- Two identical rods span a circuit breaker pole between its side walls. The upper one ties the walls together; the lower one is the axle of a sprung rocker.
- Distances count from the pole's middle plane, the same on both sides.
- A 3 mm steel plate stands across each end of the rod, inner face at 45 mm, with a 5.5 mm hole on the rod's axis. Outside it follows a sleeve with a 5.2 mm bore. Rod, plate and sleeve must form one rigid stack.
- The rocker's tube is 89.4 mm long with an 8.2 mm bore, and must turn freely between the plates through about 25 degrees.
- Load on the lower rod: 130 N from the springs and 52 N from the rollers, entering 43 mm from the middle. The walls carry the stack at 63 mm.
- Dry indoor switchboard; hand assembly.
- 3,000 a year.

Each rod has to set the distance between two plates and let a tube turn on it. A plain 8 mm bar, 90 mm long, does both. Its square ends stop the plates 90 mm apart, so tightening the stack can't pinch the 89.4 mm tube, which keeps 0.3 mm at each end. On the diameter the tube has 0.2 mm of play.

Both ends are tapped M5, the largest common thread whose screw passes the sleeve's 5.2 mm bore. The thread is 14 mm deep, nearly three diameters, and leaves 1.5 mm of steel round it.

The tapped end is also the weakest section. If both loads simply add, each end takes 91 N at 20 mm, and 1,820 N mm / 42.6 mm³ = 43 MPa, which is low for this steel.

I turn the rods from free-cutting bar, since facing, drilling and tapping are all the work there is. Zinc plating protects them in open gear. One length serves both places.

The part in OpenSCAD (millimetres):

```openscad
// Cross rod.

$fn = 96;

PITCH = 0.8;  // M5
RUN_OUT = 2;
END_THREAD = 14;
ROD_D = 8;
ANCHOR_X = 45;
EPS = 0.01;

// A blind metric thread with the tap drill's run-out.
module tapped(d, depth) {
    translate([0, 0, -depth])
        cylinder(d = d, h = depth + EPS);
    translate([0, 0, -depth - RUN_OUT * PITCH])
        cylinder(d = d - PITCH, h = depth + RUN_OUT * PITCH);
}

difference() {
    cylinder(d = ROD_D, h = 2 * ANCHOR_X, center = true);
    for (a = [0, 180])
        rotate([a, 0, 0])
            translate([0, 0, ANCHOR_X])
                tapped(5, END_THREAD);
}
```
